Each radiator of a transformer has an upper and a lower oil pipe, lying level. This part closes the outer end of a pipe, and lets air out at the top or oil out at the bottom.

- Pipe: 88.9 mm outside, 4 mm wall. Datum: the pipe's end face.
- Vent or drain: an M12 × 12 hexagon screw with its own sealing ring, pointing straight up or down, square to the pipe. It needs a flat seat.
- On upper pipes a lifting eye, 64 × 12 mm at its foot, is fixed to the outer end face and may carry 4.5 kN.
- Oil at up to 100 °C; 85 kPa above the air, or full vacuum.
- No more than 40 mm beyond the pipe's end.
- 600 a year; upper and lower alike.

One piece must close, vent and carry the eye, so a thin disc will not do. I turn a cup from S235 bar, 100 mm across and 30 mm long. A spigot 79 mm across and 6 mm long centres it in the pipe; the shoulder outside leaves a corner for the weld. A spigot of the pipe's nominal bore, 80.9 mm, would have no clearance there and wouldn't enter a narrower one: 1% on the pipe's outside and 10% on its wall can take 1.7 mm off the bore, which leaves 79.2 mm. In a nominal pipe the spigot has 1.9 mm of play, so the welder sets the shoulder even all round before tacking it.

The 70 mm bore runs up to an 8 mm floor, which gives the eye a stout base. The side wall would be 15 mm. A milled flat 28 mm wide takes off 2 mm and seats the screw's ring, leaving 13 mm for the M12 thread. The hole lies 12 mm from the shoulder and opens into the bore.

Turned flat-up the cap vents, and flat-down it drains, so one part serves both. The spigot has a cost: the cap's bore lies 5.5 mm below the pipe's crown, and a little air stays there; in a lower pipe, as much oil stays at the bottom.

The part in CadQuery (millimetres):

```python
"""Header cap."""

import cadquery as cq

SPIGOT_D = 79  # an 88.9 x 4 pipe can be as narrow as 79.2 inside
CAP_D, CAP_L, CAP_BORE, CAP_FLOOR, PLUG_AT = 100, 30, 70, 8, 12

spigot = SPIGOT_D / 2
part = (
    cq.Workplane("XZ")
    .polyline([
        (CAP_BORE / 2, -6),
        (spigot, -6),
        (spigot, 0),
        (CAP_D / 2, 0),
        (CAP_D / 2, CAP_L - 3),
        (CAP_D / 2 - 3, CAP_L),
        (0, CAP_L),
        (0, CAP_L - CAP_FLOOR),
        (CAP_BORE / 2, CAP_L - CAP_FLOOR),
    ])
    .close()
    .revolve(360, (0, 0), (0, 1))
)

# Flat on the rim, with the plug hole through it
flat = cq.Workplane("XY", origin=(0, CAP_D / 2 - 2, 0)).box(
    40, CAP_D / 2 + 2, CAP_L, centered=(True, False, False)
)
plug_hole = cq.Workplane("XZ", origin=(0, 0, PLUG_AT)).circle(12 / 2).extrude(-CAP_D)

result = part.cut(flat).cut(plug_hole)
```
